A lid is wanted for each end bay of a low robot, over its electronics. Datum is the floor under the robot's middle, x toward that end. The lid lies 256 mm above the floor on steel flanges with M5 threads at x 420, y ±383, and at x 551, y ±150 and ±270. A middle lid ends at x 388.5. Outside, the skin is 850 mm wide at x 390, leans in 3° a side and ends at x 600 with corners of 100 mm radius; its top bevel takes 20 mm all round, and the lid should finish there. Between the side flanges, 736 mm apart, the inner edge has no support. Cables cross under that edge at up to 238 mm. People lean on the lid with a hand, say 100 N. It must come off from above. 600 a year.

The free inner edge decides this part. Two millimetres of flat aluminium over 736 mm would give way under a hand and press on the cables. One lip, bent down along that edge to 18 mm overall and 720 wide, fits between the flanges and ends 240 mm above the floor, 2 over the cables. Counted with 60 mm of sheet it has about 2,700 mm⁴, so 100 N at mid-span bends it by some 4 mm. That can touch the highest cables, though not crush them; a deeper lip would rest on them all the time. I laser-cut the lid from 5052, which takes the bend well, and powder-coat it. The outline follows the skin 20 mm inside, and the edge at x 391.5 leaves a 3 mm seam to the middle lid. Six 5.5 mm holes take M5 screws from above. Left as the laser cuts them, the edges could cut a hand that leans on the lid or lifts it off; so the outline and the lip's lower edge are broken by 0.4 mm on both faces, before bending and coating.

The model, in FreeCAD:

```python
"""End top. z = 0 is the sheet's underside, 256 mm above the floor; x and y are the robot's."""

import math
import FreeCAD as App
import Part
from FreeCAD import Vector

SHEET = 2
CLEAR = {3: 3.4, 4: 4.5, 5: 5.5, 6: 6.6, 8: 9, 10: 11}  # ISO 273 medium
EDGE_BREAK = 0.4  # on the cut edges that a hand meets
LENGTH, WIDTH, CORNER = 1200, 850, 100
BEVEL = 20
SEAM, SEAM_GAP = 390, 3
COVER_DRAFT = 3  # the skin's sides lean in so that it leaves the forming tool
TOP_Y = 383
TOP_X = 551
LAP_X, FASCIA_TOP_Y, HOOK_Y = 420, 150, 270
END_TOP_SCREWS = [(x, s * y) for x, y in ((LAP_X, TOP_Y), (TOP_X, FASCIA_TOP_Y), (TOP_X, HOOK_Y)) for s in (1, -1)]
TOP_LIP, TOP_LIP_W = 18, 720


def cover_side(x, inset=0):
    """Half the width of the skin at x, or that far inside it."""
    slope = math.tan(math.radians(COVER_DRAFT))
    return WIDTH / 2 - (x - SEAM) * slope - inset * math.hypot(1, slope)


def end_plate(inset, start):
    nose = LENGTH / 2 - inset
    points = [
        Vector(start, -cover_side(start, inset), 0),
        Vector(nose, -cover_side(nose, inset), 0),
        Vector(nose, cover_side(nose, inset), 0),
        Vector(start, cover_side(start, inset), 0),
    ]
    plate = Part.Face(Part.makePolygon(points + points[:1])).extrude(Vector(0, 0, SHEET))
    corners = [e for e in plate.Edges
               if abs(e.CenterOfMass.x - nose) < 0.01 and abs(e.CenterOfMass.z - SHEET / 2) < 0.01]
    return plate.makeFillet(CORNER - inset, corners)


def lip_section(start, y):
    """The section of the bent lip; the inside radius is one thickness."""
    inner, outer = SHEET, 2 * SHEET
    bend_x, bend_z = start + outer, SHEET - outer
    end_x, low = start + 4 * SHEET, SHEET - TOP_LIP
    c = math.sqrt(0.5)

    def at(x, z):
        return Vector(x, y, z)

    return Part.Face(Part.Wire([
        Part.LineSegment(at(start, low), at(start, bend_z)).toShape(),
        Part.Arc(at(start, bend_z), at(bend_x - outer * c, bend_z + outer * c), at(bend_x, SHEET)).toShape(),
        Part.LineSegment(at(bend_x, SHEET), at(end_x, SHEET)).toShape(),
        Part.LineSegment(at(end_x, SHEET), at(end_x, 0)).toShape(),
        Part.LineSegment(at(end_x, 0), at(bend_x, 0)).toShape(),
        Part.Arc(at(bend_x, 0), at(bend_x - inner * c, bend_z + inner * c), at(start + SHEET, bend_z)).toShape(),
        Part.LineSegment(at(start + SHEET, bend_z), at(start + SHEET, low)).toShape(),
        Part.LineSegment(at(start + SHEET, low), at(start, low)).toShape(),
    ]))


start = SEAM + SEAM_GAP / 2
top = end_plate(BEVEL, start)
outline = [e for e in top.Edges if abs(e.CenterOfMass.z - SHEET / 2) > SHEET / 2 - 0.01]
top = top.makeChamfer(EDGE_BREAK, outline)  # the outline, below and above

notch_w = TOP_LIP_W + 2 * SHEET
top = top.cut(Part.makeBox(6 * SHEET, notch_w, SHEET, Vector(start - 3 * SHEET, -notch_w / 2, 0)))
lip = lip_section(start, -TOP_LIP_W / 2).extrude(Vector(0, TOP_LIP_W, 0))  # stiffening lip
top = top.fuse(lip).removeSplitter()
lower = [e for e in top.Edges if e.CenterOfMass.z < SHEET - TOP_LIP + 0.01]
top = top.makeChamfer(EDGE_BREAK, lower)  # the lip's lower edge

holes = [Part.makeCylinder(CLEAR[5] / 2, 3 * SHEET, Vector(x, y, -SHEET)) for x, y in END_TOP_SCREWS]
top = top.cut(Part.makeCompound(holes))

result = top
Part.show(result)
```
